The lower end of a welded helium pump closes its shell and holds its oil; 1,500 are needed a year. Measured downward from the end of the steel shell, which is 180 mm across and turned to 178 over its last 8 mm, the shaft's oil pickup, 20 mm across, reaches to 24 mm, the cabinet's deck lies at 62, and a foot plate with a round 168 mm window has its top face at 28. A 15 mm oil outlet enters level from one side with its axis at 10 mm; the inside sees helium and oil at 21 bar and up to 110 °C, is proof-tested at 27.5 bar and must not leak for years, while the foot carries the 43 kg pump through this part, also at 1 g sideways (43 × 9.81 = 422 N).

Pressure sets the shape: a flat plate of this width would have to be far thicker, so the end is a dished head, drawn from a laser-cut blank of 4 mm DC01, a steel made for drawing. Its crown has a radius of 186 mm and its knuckle 24 mm. At proof pressure the knuckle sees about 2.75 MPa × 182 × 1.5 / (2 × 4) = 94 MPa, against 140 counted on; drawing thins it, so this is to be tested. The rim, 178.3 mm inside, slips 8 mm over the shell's turned step, which centres it and backs the weld. The dish leaves 20 mm under the pickup for oil to flow in and 14 mm over the deck. The outlet's 15.2 mm hole starts 2.4 mm below the lap. Its lower part cuts into the knuckle, which makes it the place to watch in the proof test.

The model, in CadQuery:

```python
"""Pump bottom, drawn upside down: z runs downward from its rim, which lies 8 mm above the shell's end. SHELL_Z and SUMP_Z are heights over the floor."""

from math import asin, cos, pi, sin, sqrt
import cadquery as cq

SHELL_WALL = 4
SHELL_Z = 135
PUMP_HEAD_H = 48
SHELL_SPIGOT, SHELL_LAP, HEAD_PLAY = 178, 8, 0.3  # each head slips over a turned step of the shell, which backs the seam
SUMP_Z = 125
SUMP_STUB = (15, 24)
HEAD_FLAT = 16


def crown_radius(d, height):
    """Crown and knuckle radius of a dished head, the angle at which they meet, and the height of the crown's centre."""
    knuckle = round(0.13 * d)
    return d, knuckle, asin((d / 2 - knuckle) / (d - knuckle)), height - sqrt(d ** 2 - HEAD_FLAT ** 2)


def dome(d, height, less=0):
    """The solid under a dished head's outside, or so much less all round."""
    crown, knuckle, angle, centre = crown_radius(d, height)
    skirt = centre + (crown - knuckle) * cos(angle)
    meet = ((crown - less) * sin(angle), centre + (crown - less) * cos(angle))
    flat = (sqrt((crown - less) ** 2 - (height - less - centre) ** 2), height - less)
    knuckle_mid = (angle + pi / 2) / 2
    crown_mid = (angle + asin(flat[0] / (crown - less))) / 2
    return (
        cq.Workplane("XZ")
        .moveTo(0, 0)
        .lineTo(d / 2 - less, 0)
        .lineTo(d / 2 - less, skirt)
        .threePointArc(
            (d / 2 - knuckle + (knuckle - less) * sin(knuckle_mid), skirt + (knuckle - less) * cos(knuckle_mid)),
            meet,
        )
        .threePointArc(
            ((crown - less) * sin(crown_mid), centre + (crown - less) * cos(crown_mid)),
            flat,
        )
        .lineTo(0, height - less)
        .close()
        .revolve(360, (0, 0, 0), (0, 1, 0))
    )


def dished_head(d, wall, height, side_ports=()):
    """A torispherical head with a small flat, its rim on z = 0; ports in its skirt are (height, hole), towards +y."""
    head = dome(d, height).cut(dome(d, height, wall))
    for z, hole in side_ports:
        head = head.cut(cq.Workplane("XZ", origin=(0, 0, z)).circle(hole / 2).extrude(-d))
    return head


PUMP_HEAD = (SHELL_SPIGOT + HEAD_PLAY + 2 * SHELL_WALL, SHELL_WALL, PUMP_HEAD_H + SHELL_LAP)

result = dished_head(*PUMP_HEAD, [(SHELL_Z + SHELL_LAP - SUMP_Z, SUMP_STUB[0] + 0.2)])
```
